In a tow tractor the driver sits above the traction battery. One part must carry the seat, cover the battery and lift out with the seat when the battery is changed.

Datum: top rear edge of the rear wall; y forward, z up, x from the middle.
- Rear wall: 8 mm thick, top at z = 0.
- Front wall: front face at y = 368, top at z = -86; tapped M6 at x = ±280, z = -105.
- Battery lifting eyes reach z = -90.
- Cab lugs stand 674 mm apart, y = 42 to 98, just under z = 0.
- Deck cover and cab back reach over the rear wall as far as y = 45, from z = 93 up.
- Seat: four M8 bolts at x = ±140, y = 110 and 290; base between z = -70 and -80; lead at x = 0, y = 160; cushion reaches forward to y = 500.
- Load: 100 kg driver and 11 kg seat.
- Indoors; 40 a year.

The seat must sit lower than the rear wall's top but stay above the battery's eyes. A stepped sheet does both. Its rear lip rests on the wall, it drops 80 mm, runs flat 10 mm above the eyes, and folds down over the front wall. The seat's base ends up at z = -76.

Two M6 screws hold the front flange. Alone, they would not be enough. The cushion reaches 132 mm past the front wall, and a driver perched 100 mm ahead of that wall tips the seat with 98 N m, while seat and plate hold it down with only about 37 N m. The lip would then lift and the flange be levered on its screws. So two M5 x 12 screws at x = ±280, y = 4 hold the lip down: the other 61 N m, over 364 mm, put 84 N on each. The lip reaches 8 mm behind the wall, to y = -8, which leaves 8.5 mm of metal behind the holes. These are 7 mm wide, under 15 mm washers, because three bends and two welded walls lie between them and the front screws. The rear wall's designer is asked for the two M5 threads, 10 mm deep, in its top edge. Under the deck cover, 89 mm above the lip are free for a key.

With all screws out and the seat's lead unplugged, plate and seat lift together by 20 mm, come forward from under the deck cover and cab back, and only then rise further.

The flat spans 332 mm. 1.1 kN in its middle gives 91 N m, and a 640 x 4 mm section has 1,707 mm³, so the stress is 53 MPa. S235 at 4 mm is enough, and the folds stiffen both ends. The 640 mm width passes between the lugs with 17 mm on each side.

All holes are laser-cut in the flat: four of 9 mm for the seat, two of 6.6 mm for the front screws, two of 7 mm for the lip's screws and one of 16 mm for the lead. The laser leaves sharp edges, but hands lift the plate and the lead runs through it: outline and holes are broken by 0.3 mm on both faces, with a hand bevelling tool and a countersink, while the sheet is flat. Three bends at 5 mm inside radius follow, then powder coating.

The part in CadQuery (millimetres):

```python
"""Seat plate.

The origin is on the floor under the tractor's rear face; the brief's datum lies at y = 500, z = 640.
"""

import cadquery as cq

CLEAR = {3: 3.4, 4: 4.5, 5: 5.5, 6: 6.6, 8: 9, 10: 11, 12: 13.5, 16: 17.5}
SHEET_T = 4
TRACTOR_W = 860
WAIST_Z = 640
SEAT_Z = 560
BULKHEAD_T = 8
BULKHEADS = (500, 860, 1430)
HOOP_D = 50
HOOP_X = (TRACTOR_W - HOOP_D) / 2
SEAT_SCREWS = (-280, 280)
SEAT_BOLTS = [(x, y) for x in (-140, 140) for y in (610, 790)]
SEAT_SCREW_Z = SEAT_Z - 25
SEAT_LEAD_Y = 660
LIP_BACK = 8  # behind the rear wall's rear face
LIP_HOLE_D = 7  # for M5, with play for the bends and the welded walls
EDGE_BREAK = 0.3

step, front = BULKHEADS[0] + 36, BULKHEADS[1] + BULKHEAD_T
back, bottom = BULKHEADS[0] - LIP_BACK, SEAT_SCREW_Z - 20
inner = 5  # inside radius of the bends
outer = inner + SHEET_T

# the section of the folded sheet: along the underside, then back along the top
plate = (
    cq.Workplane("YZ")
    .moveTo(back, WAIST_Z)
    .lineTo(step - inner, WAIST_Z)
    .tangentArcPoint((inner, -inner))
    .lineTo(step, SEAT_Z + outer)
    .tangentArcPoint((outer, -outer))
    .lineTo(front - inner, SEAT_Z)
    .tangentArcPoint((inner, -inner))
    .lineTo(front, bottom)
    .lineTo(front + SHEET_T, bottom)
    .lineTo(front + SHEET_T, SEAT_Z - inner)
    .tangentArcPoint((-outer, outer))
    .lineTo(step + outer, SEAT_Z + SHEET_T)
    .tangentArcPoint((-inner, inner))
    .lineTo(step + SHEET_T, WAIST_Z - inner)
    .tangentArcPoint((-outer, outer))
    .lineTo(back, WAIST_Z + SHEET_T)
    .close()
    .extrude(HOOP_X - 85, both=True)
)

plate = (
    plate.copyWorkplane(cq.Workplane("XZ", origin=(0, front, 0)))
    .pushPoints([(x, SEAT_SCREW_Z) for x in SEAT_SCREWS])
    .hole(CLEAR[6])
)

plate = (
    plate.copyWorkplane(cq.Workplane("XY", origin=(0, 0, WAIST_Z + SHEET_T)))
    .pushPoints([(0, SEAT_LEAD_Y)])
    .hole(16)
    .pushPoints(SEAT_BOLTS)
    .hole(CLEAR[8])
    .pushPoints([(x, BULKHEADS[0] + BULKHEAD_T / 2) for x in SEAT_SCREWS])
    .hole(LIP_HOLE_D)  # over the threads in the rear wall's top edge
)

# the outline and the holes, on both faces of the sheet, without the bend lines and the edges across its thickness
plate = (
    plate.edges("(not |X) or <Y or <Z")
    .filter(lambda e: e.Length() > SHEET_T + 0.01)
    .chamfer(EDGE_BREAK)  # done in the flat, before bending
)

result = plate
```
